Inside a pod, 25 wafers of 300 × 0.775 mm lie between two side supports. Design the right one. x, y from the wafers' axis (+y to the door), z from the pod's underside; mm.

- Wafers rest at z 42.5 and every 10 above. Touch only their edges. Ahead of y −85, a robot needs x 0–125 clear.
- The closing door pushes each wafer 3.2 back with 2.5 N. It must then hang 2.1 higher, clear of where it rested.
- The support slides in from the front onto brackets at z 74, 134, 194 and 254. Their 45° edges lie 154.25 from the axis; slots 2.2 wide at x 100 end at y −123.5, where the brackets are 1.7 thick.
- Pegs of 4 point forward at (169.5, 130), z 74 and 254.
- A floor opening, x 145–153.5, with its front edge at y 25, can lock it; the floor's top is at z 24.1 there.
- Removable, dissipative, washed at 70 °C.
- 20,000 a year.

Pushed back along a flat shelf, a wafer would stay in contact and rub whenever the pod shakes. Each slot therefore has a 55 degree ramp up to a V, 45 degrees off the rear. The 3.2 mm push lifts the wafer 2.1 mm, and it hangs by its edge.

Until then it rests on two beads, 0.4 mm high and rising outward by 1 degree, so only its edge touches. A low stop, 1 mm from that edge, keeps it in when the door is off.

All wafers together press on the backstop with 25 × 2.5/√2 = 44 N. Its 2 mm wall lies against the four brackets.

A fork on the lowest bracket and a round hole on the lower peg set the height. The upper peg has a slot, which allows for shrinkage. A clip 30 mm long bends 1 mm to lock, a strain of 1.5 × 2 × 1/30² = 0.33%.

Carbon-filled PEEK wears little and is dissipative. The shelves taper, to draw sideways from the injection mould.

The part in CadQuery (millimetres):

```python
"""Right wafer support."""

import math
import cadquery as cq

DRAFT = 1
SLOPE = math.tan(math.radians(DRAFT))
PLAY = 0.2


def both(*places):
    """These places, and their mirror images across x = 0."""
    return [(side * x, y) for x, y in places for side in (1, -1)]


def span(x0, x1, y0, y1):
    return [(x0, y0), (x1, y0), (x1, y1), (x0, y1)]


DATUM = -1.5
WAFER_D = 300
SLOTS = 25
PITCH = 10
FIRST_SLOT = DATUM + 44
SLOT_Z = [FIRST_SLOT + PITCH * i for i in range(SLOTS)]
DOOR_Z = DATUM + 166.5
WALL = 3.5
REAR = -171
FLOOR = 24
CLAMP_REACH = 16
BREATHERS = both((130, CLAMP_REACH))
GRILLE = [span(-23.5, -15, -9, 9), span(-11, -2, -20, 20), span(2, 11, -20, 20), span(15, 23.5, -9, 9)]
SLOT_BOTTOM, SHELF_TIP, SHELF_WAIST, SHELF_FRONT, SHELF_T, BEAD_Y, COMB_WALL = 151.5, 126, 141, 78, 2.6, 70, 2
STOP_R, STOP_ANGLE, STOP_H = 151, 29, 1
SET_DOWN, V_DEEP, RAMP, V_HIGH = 151.75, 0.5, 55, DOOR_Z - SLOT_Z[SLOTS // 2]
BACKSTOP, TAIL_X, TAIL_Y, COMB_R, COMB_Z = SET_DOWN + V_DEEP, 99, -123, 120, (34, 291)
BRACKET_Z, BRACKET_T, BRACKET_FRONT = (74, 134, 194, 254), 2.5, -98
EAR_Z, EAR_H, EAR_T, PEG_X, PEG_Y, PEG_D = (BRACKET_Z[0], BRACKET_Z[-1]), 22, 3, 169.5, 130, 4
CLIP_X, CLIP_L, CLIP_T, CLIP_CATCH = 146, 30, 2, 1


def pad(outline, start, end, plane="XY"):
    """A straight pad with this outline, from start to end along the plane's normal."""
    return cq.Workplane(plane).workplane(offset=start).polyline(outline).close().extrude(end - start)


def opening(y):
    return (y - REAR) * SLOPE


def backstop_reach(out):
    """x - y on the 45 degree plane that lies so far behind the roots of the Vs."""
    return (BACKSTOP + out) * math.sqrt(2)


def comb_line(out):
    """The support's wall in plan: straight beside the wafer, at 45 degrees as its backstop, and straight again as its tail."""
    x, tail, reach = SLOT_BOTTOM + out, TAIL_X + out, backstop_reach(out)
    return [(x, SHELF_FRONT), (x, x - reach), (tail, tail - reach), (tail, TAIL_Y)]


def slot():
    """One shelf and its backstop, with the resting wafer's underside at z = 0."""
    line = comb_line(COMB_WALL / 2)[:3]
    bead_x = math.sqrt((WAFER_D / 2) ** 2 - BEAD_Y**2)
    crest = lambda x: (x - bead_x) * SLOPE
    root, tip = SLOT_BOTTOM + 1, SHELF_TIP
    shelf = pad([(tip, crest(tip) - 0.4), (tip, -crest(tip) - SHELF_T + 0.2), (root, -crest(root) - SHELF_T + 0.2), (root, crest(root) - 0.4)], -100, 100, "XZ")

    # Two low beads carry the wafer's edge, and a stop along that edge keeps it in when the door is off
    def bead(x, y):
        top = 1.5 - 0.8 / math.tan(math.radians(40))
        return [(y - 1.5, crest(x) - 0.8), (y + 1.5, crest(x) - 0.8), (y + top, crest(x)), (y - top, crest(x))]

    for y in (-BEAD_Y, BEAD_Y):
        shelf = shelf.union(
            cq.Workplane("YZ", origin=(tip, 0, 0))
            .polyline(bead(tip, y)).close()
            .workplane(offset=root - tip)
            .polyline(bead(root, y)).close()
            .loft()
        )
    along = lambda y: ((STOP_R - 0.3 - y * math.sin(math.radians(STOP_ANGLE))) / math.cos(math.radians(STOP_ANGLE)), y)
    tilt = math.radians(DRAFT)
    stop_plane = cq.Plane(origin=(0, 0, crest(0)), xDir=(math.cos(tilt), 0, math.sin(tilt)), normal=(-math.sin(tilt), 0, math.cos(tilt)))
    stop = (
        cq.Workplane(stop_plane)
        .workplane(offset=-0.6)
        .polyline([along(BEAD_Y + 1), (root + 2, BEAD_Y), (root + 2, SHELF_FRONT - 0.5), along(SHELF_FRONT - 1)])
        .close()
        .extrude(STOP_H + 0.6, taper=25)
    )
    plan = (
        pad([*line, (line[-1][0], SHELF_FRONT - 2)], -5, 5)
        .edges(cq.selectors.NearestToPointSelector((*line[1], 0)))
        .fillet(COMB_R + COMB_WALL / 2)
    )
    waist = (
        cq.Workplane("XY")
        .moveTo(tip - 1, 5 - BEAD_Y)
        .threePointArc((SHELF_WAIST, 0), (tip - 1, BEAD_Y - 5))
        .close()
        .extrude(10, both=True)
    )
    shelf = shelf.union(stop).intersect(plan.cut(waist))

    # The ramp leads down from the V to the shelf's level; above the V the wafer has room to be set down
    lean, foot = math.tan(math.radians(90 - RAMP)), -0.4
    toe, top = BACKSTOP - (V_HIGH - foot) * lean, V_HIGH + V_DEEP / lean
    section = [(toe, foot), (toe, foot - 0.5), (SET_DOWN, foot - 2), (SET_DOWN, top - PITCH), (BACKSTOP, V_HIGH - PITCH), (BACKSTOP + 1, V_HIGH - PITCH), (BACKSTOP + 1, V_HIGH), (BACKSTOP, V_HIGH)]
    backstop = (
        pad(section, -20, 20, "XZ")
        .rotate((0, 0, 0), (0, 0, 1), -45)
        .intersect(pad(span(TAIL_X, SLOT_BOTTOM, TAIL_Y, BRACKET_FRONT - 2), -PITCH, PITCH))
    )
    return shelf, backstop


def make_right_support():
    # A comb of 25 slots; it slides onto the shell's brackets and pegs until its clip drops into the floor opening
    (x0, y0), *_ = comb_line(COMB_WALL / 2)
    shelf, backstop = slot()
    wall = pad([*comb_line(0), *reversed(comb_line(COMB_WALL))], *COMB_Z)
    for out in (0, COMB_WALL):
        corner = (*comb_line(out)[1], sum(COMB_Z) / 2)
        wall = wall.edges(cq.selectors.NearestToPointSelector(corner)).fillet(COMB_R + out)
    comb = [part.translate((0, 0, z)).val() for z in SLOT_Z for part in (shelf, backstop)]
    last = SLOT_Z[-1] + PITCH
    below_top = pad(span(TAIL_X - 10, SLOT_BOTTOM + 10, TAIL_Y - 10, BRACKET_FRONT + 10), -2 * PITCH, COMB_Z[1] - last)
    comb.append(backstop.intersect(below_top).translate((0, 0, last)).val())
    support = cq.Workplane(obj=wall.val().fuse(*comb).clean())

    # A fork on the lowest bracket and a round hole on the lower peg set the height; the upper peg has a slot
    z, gap = BRACKET_Z[0], BRACKET_T / 2 - (TAIL_Y - REAR - WALL) * SLOPE / 2 + 0.1
    for way in (1, -1):
        prong = [(TAIL_Y + dy, z + way * dz) for dy, dz in ((0, gap), (-5, gap), (-8, gap + 2), (-8, gap + 4), (0, gap + 8))]
        support = support.union(pad(prong, TAIL_X, TAIL_X + COMB_WALL, "YZ"))
    ear = [(x0 - 1, y0 - 2), (x0 + 1, y0 - 10), (PEG_X - 4.7, PEG_Y), (PEG_X + 3.7, PEG_Y), (PEG_X + 3.7, PEG_Y + EAR_T), (PEG_X - 7, PEG_Y + EAR_T), (x0 - 1, y0)]
    for z, long in zip(EAR_Z, (0, 1.5)):
        hole = cq.Workplane("XZ", origin=(PEG_X, PEG_Y, z))
        hole = hole.slot2D(PEG_D + 0.1 + long, PEG_D + 0.1, 90) if long else hole.circle(PEG_D / 2 + 0.05)
        support = support.union(pad(ear, z - EAR_H / 2, z + EAR_H / 2)).cut(hole.extrude(-EAR_T))

    # The clip; lifting its tip frees the support
    catch = BREATHERS[0][1] + GRILLE[-1][2][1] - PLAY
    floor = FLOOR + WALL - opening(catch)
    root, under, low = catch - CLIP_L, floor + 1.8, floor - CLIP_CATCH
    outline = [(root - 6, COMB_Z[0] + 2), (root - 3, under), (catch - 8, under), (catch - 1, low), (catch, low), (catch, under), (catch + 5, under), (catch + 5, under + CLIP_T),
               (root + 1, under + CLIP_T), (root, under + CLIP_T + 1), (root - 1, COMB_Z[0] + 2)]
    base = cq.Wire.makePolygon([cq.Vector(x0, y, z) for y, z in outline], close=True)
    narrowing = (x0 - CLIP_X) * math.tan(math.radians(0.5))
    end = base.offset2D(-narrowing, "intersection")[0].moved(cq.Location(cq.Vector(CLIP_X - x0, 0, 0)))
    return support.union(cq.Workplane(obj=cq.Solid.makeLoft([base, end])))


result = make_right_support()
```
